The neck of a robot's dirty-water tank rises through an opening in the plastic top cover, and the gap round it must be closed against spilt water whatever height the tank happens to stand at. Measured from the neck's middle, the neck is 142 × 240 with corner radii of 20 and upright sides, the opening is 150 × 248, and frame tubes cross 3 mm under the cover from 127 outward at both long ends. The cover's M5 screws pass through holes of 5.5, and the tank has 3 mm of play each way on its seat. The seal sees detergent and no load, stays in place when the tank's lid is opened, and is needed 150 times a year.

Closing a 4 mm gap to a neck of uncertain height calls for a soft lip that can slide on an upright side. A flat frame of EPDM does that, and it stands detergent. It is laser cut from sheet, so it needs no mould.

The window is 0.6 under the neck's size on every side, which makes the lip hug it. Outside, the frame measures 165 × 263. That leaves 7.5 mm all round under the cover for the adhesive.

The thickness is 2 mm because the ends of the frame lie over the tubes: of the 3 mm there, 1 stays free. The weak point is sideways scatter. If the neck stands more than 0.6 off centre, a gap can open on one side. The cover can move only 0.25 mm each way in its screw holes, so the tank has to be shifted on its seat until the neck stands in the middle of the opening, and packed so that it cannot slide, before the cover is screwed down. Left loose, it could slide by its 3 mm when the robot brakes, and open a gap of 3 - 0.6 = 2.4 mm.

CAD program (FreeCAD, mm):

```python
"""Turret collar. Bonded under the top cover, it hugs the turret's side at whatever height the tank stands.
The turret is the tank's neck. The origin is the robot's: the neck's middle is at x = -147, y = 472, and the cover's underside at z = 828."""

import FreeCAD as App
import Part
from FreeCAD import Vector

WALL = 4
ROOF_Z = 832
HUG = 0.6
LID = (-147, 472)
TURRET = (142, 240)
TURRET_R = 20
GASKET_T = 2


def about(middle, size, grow=0):
    """The limits of a rectangle round a middle."""
    return [c + s * (length / 2 + grow) for c, length in zip(middle, size) for s in (-1, 1)]


def slab(z, limits, thickness, radius):
    """A plate with rounded corners, from z up, or down if the thickness is negative."""
    u0, u1, v0, v1 = limits
    box = Part.makeBox(u1 - u0, v1 - v0, abs(thickness), Vector(u0, v0, min(z, z + thickness)))
    corners = [e for e in box.Edges if e.BoundBox.ZLength > abs(thickness) / 2]
    return box.makeFillet(radius, corners)


def window(z, limits, radius, depth=12):
    """The cutter for an opening, depth to each side of z."""
    return slab(z - depth, limits, 2 * depth, radius)


collar = slab(ROOF_Z - WALL, about(LID, TURRET, 11.5), -GASKET_T, TURRET_R + 11.5)
collar = collar.cut(window(ROOF_Z, about(LID, TURRET, -HUG), TURRET_R - HUG))

result = collar
Part.show(result)
```
